- One of four corner floats that keep a 6.2 kg survey robot up even with its hull flooded: at least 1.55 litres each.
- 40 a year from cheap tooling.
- Datum: the float's centre; X points away from the hull.
- It bolts under a flat bracket plate whose lower face is 7 above the centre. The plate is 138 wide and hollowed to R78 about the centre.
- Two M6 bolts at X -71, Y ±51, each in a metal sleeve 10 across and 14 long that takes the preload. Washers 18 across or a stand's leg clamp from below.
- Buoyancy pushes it up with 15 N or more; quay walls and ropes knock and rub it.
- Lies in fresh water and sun.

Water must find no seam, and the mould must be cheap. Rotational moulding in HDPE gives both: one closed skin, 2.5 mm thick, tough against knocks. The powder must be a UV-stabilised grade, as plain HDPE turns brittle in the sun. The mould has to breathe while it heats and cools, and its vent leaves a hole some 6 across, which belongs in the ball's top, away from the ears. Weld it shut with HDPE once the float is cold, then hold the float under water of 50 °C for some minutes and look for bubbles: the air inside warms and presses out through any leak, which it wouldn't do in cold water.

The body is a ball 150 across, flattened to 144 high. It displaces 4/3 × π × 75 × 75 × 72 = 1.70 litres, a tenth over the need, and leaves 3 mm to the hollowed plate.

Two flat ears at the equator reach back to the bolts. They are 14 thick, as long as the sleeves, and 36 wide, which ends them flush with the plate's sides. They are hollow like the ball. Powder has to flow into them, so the mould's faces stand at least five walls apart, the edges are R6 and the hole mouths R1.5. The skin lines the 10.4 bolt holes too, so a bolt never opens the float. Buoyancy presses the ears up against the plate.

The model, in FreeCAD:

```python
"""Float shell. One closed skin without a seam; it lines the bolt holes too."""

import math

import FreeCAD as App
import Part
from FreeCAD import Vector

PLATE_W = 138
FLOAT_BOLT_REACH, FLOAT_BOLT_Y = 208, 51
FLOAT_REACH = 279
FLOAT_R = 75
FLOAT_H = 144
FLOAT_WALL = 2.5
EAR_W = PLATE_W - 2 * FLOAT_BOLT_Y  # an ear about each bolt, flush with the plate's side
EAR_T, EAR_EDGE_R, EAR_HOLE_R = 14, 6, 1.5  # hollow; the mould's faces stand five walls apart or more, round the bolt hole too
SLEEVE_HOLE = 10.4
FLOAT_HOLES = [(FLOAT_BOLT_REACH - FLOAT_REACH, s * FLOAT_BOLT_Y) for s in (-1, 1)]


def float_body(inset):
    """The ball with its two ears, about the ball's centre: the outside, or with inset the room in it."""
    ears = []
    r = EAR_W / 2 - inset
    z = EAR_T / 2 - inset
    for x, y in FLOAT_HOLES:
        end = -EAR_W / 2  # the slot's other end, within the ball
        slot = Part.Wire([
            Part.LineSegment(Vector(x, y - r, -z), Vector(end, y - r, -z)).toShape(),
            Part.Arc(Vector(end, y - r, -z), Vector(end + r, y, -z), Vector(end, y + r, -z)).toShape(),
            Part.LineSegment(Vector(end, y + r, -z), Vector(x, y + r, -z)).toShape(),
            Part.Arc(Vector(x, y + r, -z), Vector(x - r, y, -z), Vector(x, y - r, -z)).toShape(),
        ])
        ear = Part.Face(slot).extrude(Vector(0, 0, 2 * z))
        rims = [e for e in ear.Edges if abs(e.CenterOfMass.z) > z / 2]
        ears.append(ear.makeFillet(EAR_EDGE_R - inset, rims))

    a, b = FLOAT_R - inset, FLOAT_H / 2 - inset
    ellipse = Part.Ellipse(Vector(a, 0, 0), Vector(0, 0, b), Vector(0, 0, 0))
    half = Part.Wire([
        Part.ArcOfEllipse(ellipse, -math.pi / 2, 0).toShape(),
        Part.ArcOfEllipse(ellipse, 0, math.pi / 2).toShape(),
        Part.LineSegment(Vector(0, 0, b), Vector(0, 0, -b)).toShape(),
    ])
    ball = Part.Face(half).revolve(Vector(0, 0, 0), Vector(0, 0, 1), 360)
    body = ball.fuse(ears)

    ear_x = FLOAT_HOLES[0][0]
    if inset:
        # where the ears meet the ball
        joints = [
            e for e in body.Edges
            if all(ear_x + 1 < v.X < -1 for v in e.Vertexes) and abs(e.CenterOfMass.y) > 1
        ]
        body = body.makeFillet(inset, joints)

    holes = [
        Part.makeCylinder(SLEEVE_HOLE / 2 + inset, 2 * EAR_T, Vector(x, y, -EAR_T))
        for x, y in FLOAT_HOLES
    ]
    body = body.cut(holes)
    if not inset:
        # the holes' rims are full circles, centred on the bolts
        rims = [
            e for e in body.Edges
            if abs(e.CenterOfMass.x - ear_x) < 0.01
            and abs(abs(e.CenterOfMass.y) - FLOAT_BOLT_Y) < 0.01
        ]
        body = body.makeFillet(EAR_HOLE_R, rims)
    return body


result = float_body(0).cut(float_body(FLOAT_WALL))
Part.show(result)
```
